- Closes the battery bay in the belly of a small walking robot and carries the battery. The owner opens it with a screwdriver.
- Datum: outer belly face z = 0, z up into the body, y forward, x = 0 on the centre line.
- Chassis recess: across the full 50 mm width of the chassis, 2 mm deep, front edge at y = 38.7, open at the rear and at both sides; the flat belly ends at y = -42.
- Two pockets run on past the front edge: x = ±17.1 to ±23, y = 31 to 41.3, z = 1.8 to 4.2.
- Two M2 threads in the chassis at (±21.5, -30), their faces at z = 2.
- The battery, 35 x 72 mm and centred, lies on the inner face. With the foam above it, allow 10 N outward, spread.
- Nothing may stand below the belly.
- Indoors, dry. 20 a year.

The chassis offers two pockets in front and two threads behind, so the hatch's front end hooks in and its rear end is screwed. It is a 2 mm PETG plate that fills the recess flush. Spread over the 68.7 mm from recess edge to screws, 10 N bends it with 86 N mm, about 3 MPa on a 50 x 2 mm section.

Two tongues, 4.2 mm wide and 2 mm thick, reach 2.2 mm past the recess edge into the pockets. They sit at x = ±20.6, which leaves 1 mm beside the battery. Their tips are bevelled to find the pockets as the hatch slides forward, and a sloping root joins them to the plate.

The screw holes are countersunk to 4.5 mm, so no head drags on the floor. I print it on its outer face, with support only under the overhanging tongues.

The part in CadQuery (millimetres):

```python
"""Belly hatch."""

import cadquery as cq

DECK_X = 25
KEEL_Y = 42
WALL = 2
LEAD_IN = 0.3
M2_HOLE, M2_SINK = 2.2, 4.5
HATCH_END, HATCH_SCREW, TONGUE = 38.5, (21.5, -30), (4.2, 2.4, 20.6)

hatch = (
    cq.Workplane("XY", origin=(0, -KEEL_Y, 0))
    .box(2 * DECK_X, KEEL_Y + HATCH_END, WALL, centered=(True, False, False))
    .faces("<Z")
    .edges()
    .chamfer(LEAD_IN)
)

tip, root = HATCH_END + TONGUE[1], HATCH_END - 2 * TONGUE[1]
hook = [(tip - 0.6, WALL), (tip, WALL + 0.6), (tip, 2 * WALL), (root + WALL, 2 * WALL), (root, WALL)]
for x in (-TONGUE[2], TONGUE[2]):
    tongue = cq.Workplane("YZ", origin=(x, 0, 0)).polyline(hook).close().extrude(TONGUE[0] / 2, both=True)
    hatch = hatch.union(tongue)

# The YX plane faces down, with its local x along global y
screw_x, screw_y = HATCH_SCREW
hatch = (
    hatch.copyWorkplane(cq.Workplane("YX"))
    .pushPoints([(screw_y, -screw_x), (screw_y, screw_x)])
    .cskHole(M2_HOLE, M2_SINK, 90)
)

result = hatch
```
